A resolver at the back of a servo motor needs a cover that keeps out dust and oil mist and comes off for service.

The cover sits on a round, flat seat 116 mm across; heights count from that seat.
- A bore of 84 mm in the seat centres it.
- An O-ring of 2 mm cord lies round the mouth of the bore in a groove 1.6 mm deep, which is open to the bore and reaches out to 89.4 mm across, and the cover must press on it.
- Four M4 threads, 8.6 mm deep, lie on a 104 mm circle, on the diagonals.
- Shaft end, connector and wires stand up to 2.8 mm out of the seat, inside a 77 mm circle.
- The head of the connector's screw reaches out to an 80 mm circle and ends 3.5 mm below the seat.
- It carries no load beyond the squeeze of the O-ring and careless handling.
- Temperature: up to 120 °C. Quantity: 3,000 a year.

The cover needs one accurate face and one accurate diameter; all the rest can stay as cast. So it is die-cast in A380, and only the seat and the lip are turned.

The lip is 83.9 mm across and 3 mm long, which centres the cover with 0.1 mm of play. Its inside, about 79 mm, clears the connector, and its end stays 0.5 mm above the head of the connector's screw. The top wall is 2.2 mm thick with its underside 3.8 mm above the seat, 1 mm over the highest wire.

The screws sit in four notches open to the rim, on floors 2.6 mm high. A 4 mm head then ends at 6.6 mm, just under the raised fields at 6.8. Pockets under the rim bring its wall down to about 3 mm. The ring that presses on the O-ring stays about 7 mm thick, and turning can open pores there, so look its face over before the cover is fitted. The top has eight raised fields and a slightly crowned disc, 7.5 mm high at its middle.

The part in CadQuery (millimetres):

```python
"""Rear cover."""

import math
import cadquery as cq

FRAME = 120
THREAD = {3: (0.5, 2.5, 3.4), 4: (0.7, 3.3, 4.5), 5: (0.8, 4.2, 5.5), 8: (1.25, 6.8, 9)}
LEAD_IN = 0.5
STOCK = 0.8  # on the turned faces
CAST_R, CORE_R = 1.5, 0.8
EDGE_R = 0.8
RECESS_D = 84
COVER_D, COVER_TOP_D, COVER_H = 113, 111, 6
COVER_WALL = 2.2
PAD_H, PAD_IN, PAD_OUT, PAD_GAP, PADS = 0.8, 58, 108, 3, 8
PAD_DRAFT = 20
DISC_D, DISC_CROWN = 50, 0.7
COVER_PCD = 104
NOTCH_IN, NOTCH_W, NOTCH_FLARE, NOTCH_FLOOR = 47.6, 8.6, 10, 2.6
COVER_LIP_T, COVER_LIP_L, COVER_PLAY = 2.5, 3, 0.1
COVER_POCKET = (92, 107)  # between the sealing land and the rim


def slope(degrees):
    return math.tan(math.radians(degrees))


def polar(radius, degrees):
    return radius * math.cos(math.radians(degrees)), radius * math.sin(math.radians(degrees))


def turn(degrees):
    return cq.Location((0, 0, 0), (0, 0, 1), degrees)


COVER_HOLES = [polar(COVER_PCD / 2, 45 + 90 * k) for k in range(4)]


def half_section(points):
    """A face through corners, which are (radius, z); a third number rounds that corner."""
    corners = [p[:2] for p in points]
    section = cq.Sketch().polygon([*corners, corners[0]])
    for p in points:
        if len(p) > 2:
            nearest = cq.selectors.NearestToPointSelector((p[0], p[1], 0))
            section = section.reset().vertices(nearest).fillet(p[2])
    return cq.Workplane("XZ").placeSketch(section.reset())


def outside(profile, reach=FRAME):
    """The room outside a turned profile."""
    return half_section([(reach, profile[0][1]), *profile, (reach, profile[-1][1])])


def cover_notches(grow=0, corner_r=2):
    """The four notches for the screws, on the diagonals."""
    near, half, far = NOTCH_IN - grow, NOTCH_W / 2 + grow, COVER_D / 2 + 4
    flare = half + (far - near) * slope(NOTCH_FLARE)
    notch = cq.Sketch().polygon([(near, -half), (far, -flare), (far, flare), (near, half), (near, -half)])
    if corner_r:
        notch = notch.vertices("<X").fillet(corner_r).reset()
    return cq.Sketch().push([turn(45 + 90 * k) for k in range(4)]).face(notch).reset()


COVER_LIP_R = (RECESS_D - COVER_PLAY) / 2
COVER_LIP_PROFILE = [(COVER_LIP_R - LEAD_IN, -COVER_LIP_L), (COVER_LIP_R, LEAD_IN - COVER_LIP_L), (COVER_LIP_R, 0)]


def rear_cover_casting():
    ceiling, lip_in, lip_end = COVER_H - COVER_WALL, COVER_LIP_R - COVER_LIP_T, -COVER_LIP_L - STOCK
    cover = half_section([
        (0, COVER_H), (COVER_TOP_D / 2, COVER_H, EDGE_R), (COVER_D / 2, 0), (COVER_D / 2, -STOCK), (COVER_LIP_R + STOCK + 0.2, -STOCK, CORE_R),
        (COVER_LIP_R + STOCK, lip_end), (lip_in, lip_end), (lip_in - 0.6, ceiling, CAST_R), (0, ceiling)
    ]).revolve(360, (0, 0, 0), (0, 1, 0))

    # eight raised fields between the ring groove and the radial grooves
    fields = (
        cq.Sketch()
        .circle(PAD_OUT / 2)
        .circle(PAD_IN / 2, mode="s")
        .push([turn((k + 0.5) * 360 / PADS) for k in range(PADS // 2)])
        .rect(2 * PAD_OUT, PAD_GAP, mode="s")
        .reset()
        .face(cover_notches(grow=1.2), mode="s")
        .clean()
        .vertices()
        .filter(lambda v: min(abs(2 * math.hypot(v.X, v.Y) - d) for d in (PAD_IN, PAD_OUT)) < 0.01)
        .fillet(EDGE_R)
        .reset()
    )
    pads = cq.Workplane("XY", origin=(0, 0, COVER_H)).placeSketch(fields).extrude(PAD_H, taper=PAD_DRAFT)

    # the crowned centre
    rim = (DISC_D / 2 - PAD_H * slope(PAD_DRAFT), COVER_H + PAD_H)
    crown = (0, COVER_H + PAD_H + DISC_CROWN)
    crown_r = (rim[0] ** 2 + DISC_CROWN ** 2) / (2 * DISC_CROWN)
    half_angle = math.asin(rim[0] / crown_r) / 2
    middle = (crown_r * math.sin(half_angle), crown[1] - crown_r * (1 - math.cos(half_angle)))
    disc = (
        cq.Workplane("XZ")
        .moveTo(0, COVER_H)
        .lineTo(DISC_D / 2, COVER_H)
        .lineTo(*rim)
        .threePointArc(middle, crown)
        .close()
        .revolve(360, (0, 0, 0), (0, 1, 0))
    )

    notches = (
        cq.Workplane("XY", origin=(0, 0, NOTCH_FLOOR))
        .placeSketch(cover_notches())
        .extrude(COVER_H, taper=-5)
    )

    # pockets keep the rim's wall even
    room = (
        cq.Sketch()
        .circle(COVER_POCKET[1] / 2)
        .circle(COVER_POCKET[0] / 2, mode="s")
        .face(cover_notches(grow=COVER_WALL + 0.5, corner_r=0), mode="s")
        .clean()
        .vertices()
        .fillet(CAST_R)
        .reset()
    )
    pockets = (
        cq.Workplane("XY", origin=(0, 0, -STOCK))
        .placeSketch(room)
        .extrude(ceiling + STOCK, taper=6)
        .faces(">Z")
        .edges()
        .fillet(CORE_R)
    )

    hole = cq.Solid.makeCone(THREAD[4][2] / 2 + 0.25, THREAD[4][2] / 2, NOTCH_FLOOR + STOCK)
    holes = (
        cq.Workplane("XY", origin=(0, 0, -STOCK))
        .pushPoints(COVER_HOLES)
        .eachpoint(lambda loc: hole.moved(loc))
    )

    return cover.union(pads).union(disc).cut(notches).cut(pockets).cut(holes)


turning = outside([(0, -COVER_LIP_L - 1), (0, -COVER_LIP_L), *COVER_LIP_PROFILE]).revolve(360, (0, 0, 0), (0, 1, 0))

result = rear_cover_casting().cut(turning)
```
